The body of an electric cylinder: it joins a bearing housing below to a collar above, 850 mm apart, and guides the nut's carrier between them. Heights are from its lower end.

- Both neighbours have a thread M125 × 2 and, beyond it, a centring bore of 121, 18 deep. The sockets are 51 deep below and 38 above.
- The carrier slides on a plastic band of 109.9. A bronze key on it, 15.9 wide, reaches a radius of 57.7 and takes 165 N m at the motor's peak torque, and about 280 N m when the screw, of lead 16, drives the carrier into an end stop.
- Two M8 × 1 switches, at 87.5 (45° round) and 762.5 (90°); the key is at 180°.
- A 10 × 1 plug at 98, 240° round, for greasing.
- Four M6 screws at 801, from 0° in quarter turns.

The end stop pulls on it with 110 kN. Air must escape at the top. 72 a year.

The band needs a smooth, round bore, so I start from S355 cylinder tube and hone it to 110. With 125 outside, the wall is 7.5. The weakest place in tension is the thread's root, about 122.5 across: 110 kN gives some 50 MPa there.

Threads don't centre well. Each end therefore has a pilot of 120.92, ground true to the bore, and the thread only pulls the joint tight. Rod and screw then line up without machining at assembly.

The keyway is 16 wide and goes out to a radius of 58, 3 mm into the wall. It is broached, so it runs the whole length. At peak torque the key pushes with about 2.9 kN. An end stop is worse: 110 kN on a lead of 16 makes 280 N m, or about 5 kN at the key. It bears on some 48 × 3 mm of the keyway's flank, so the pressure is about 35 MPa, which S355 and bronze stand easily.

Keyway and holes are placed from a jig that screws home on the lower thread, so switches and key stand alike on every leg. A 2.5 mm chamfer at the top of the bore leads the air round.

The model, in build123d:

```python
"""Tube."""

from build123d import *

STROKE = 600
OVERTRAVEL = 3  # from each end of the stroke to its buffer; the end switch trips half way
TRAVEL = STROKE / 2 + OVERTRAVEL
FORK_H = 111
DRIVE_RING_T = 5
HOUSING_H = 60
PLATE_T = 18
HOUSING_Z = FORK_H + DRIVE_RING_T
PLATE_Z = HOUSING_Z + HOUSING_H
DECK_Z = PLATE_Z + PLATE_T
BEARING = (40, 90, 25.25)
RETAINER_H = 15.5
BUFFER_H = 86
BUFFER_RIB_W, BUFFER_RIBS_Z = 3, (12, 43)
BEARING_Z = DECK_Z
RETAINER_Z = BEARING_Z + 2 * BEARING[2]
TUBE_Z = RETAINER_Z + RETAINER_H
TUBE_D, TUBE_BORE = 125, 110
TUBE_L = 850
TUBE_PILOT_D = 121
TUBE_PILOT_PLAY = 0.08
TUBE_PILOT_L = 18
TUBE_TOP_Z = TUBE_Z + TUBE_L
GUIDE_W = 16
GUIDE_TO = 58
BUFFER_SCREW_Z = TUBE_TOP_Z - BUFFER_RIBS_Z[1] - BUFFER_RIB_W - 3  # four screws hold the top buffer up by its rib
SWITCH_D = 8
SWITCH_ANGLES = (45, 90)
NUT_FLANGE_T = 18
NUT_Z = TUBE_Z + BUFFER_H + TRAVEL
LUBE_ANGLE = 240
LUBE_PLUG_D = 10
CARRIER_Z = NUT_Z + NUT_FLANGE_T
CARRIER_L = TUBE_TOP_Z - BUFFER_H - TRAVEL - CARRIER_Z
ROD_Z = CARRIER_Z + CARRIER_L


def radial(angle, radius, z): return Rot(0, 0, angle) * Pos(radius, 0, z) * Rot(0, 90, 0)


BUFFER_PORTS = [radial(90 * k, TUBE_D / 2, BUFFER_SCREW_Z - TUBE_Z) for k in range(4)]
TRIP = STROKE / 2 + OVERTRAVEL / 2
SWITCH_PORTS = [radial(angle, TUBE_D / 2, z - TUBE_Z) for angle, z in zip(SWITCH_ANGLES, (NUT_Z - TRIP, ROD_Z + TRIP))]
LUBE_PORT = radial(LUBE_ANGLE, TUBE_D / 2, NUT_Z + NUT_FLANGE_T / 2 - STROKE / 2 - TUBE_Z)
HIGH = (Align.CENTER, Align.CENTER, Align.MAX)


def outline(*corners, plane=Plane.XY, edge=fillet):
    """A polygon; a corner's third number rounds or chamfers it."""
    points = [c[:2] for c in corners]
    turn = sum(a[0] * b[1] - a[1] * b[0] for a, b in zip(points, points[1:] + points[:1]))
    with BuildSketch(plane) as sketch:
        Polygon(*(points if turn > 0 else points[::-1]), align=None)
        for corner in corners:
            if len(corner) > 2:
                edge(sketch.vertices().sort_by_distance(corner[:2])[0], corner[2])
    return sketch.sketch


def half_section(*corners):
    """The section of a round piece, as (radius, z) or (radius, z, chamfer)."""
    return outline(*corners, plane=Plane.XZ, edge=chamfer)


def ports(places, d, depth):
    with Locations(*places):
        Cylinder(d / 2, depth, align=HIGH, mode=Mode.SUBTRACT)


def tube_section(stock=0):
    """The wide chamfer at the top leads the air round to the collar's vent."""
    bore, pilot, step = TUBE_BORE / 2 - stock, (TUBE_PILOT_D - TUBE_PILOT_PLAY) / 2 + stock, TUBE_PILOT_L + 1
    return half_section((bore, 0, 1), (pilot, 0, 0.5), (pilot, step), (TUBE_D / 2, step, 1.5), (TUBE_D / 2, TUBE_L - step, 1.5), (pilot, TUBE_L - step),
                        (pilot, TUBE_L, 0.5), (bore, TUBE_L, 2.5))


with BuildPart() as part:
    revolve(tube_section())
    Box(GUIDE_TO, GUIDE_W, TUBE_L, align=(Align.MAX, Align.CENTER, Align.MIN), mode=Mode.SUBTRACT)
    ports(BUFFER_PORTS, 6, 10)
    ports(SWITCH_PORTS, SWITCH_D, 10)
    ports([LUBE_PORT], LUBE_PLUG_D, 10)

result = part.part
```
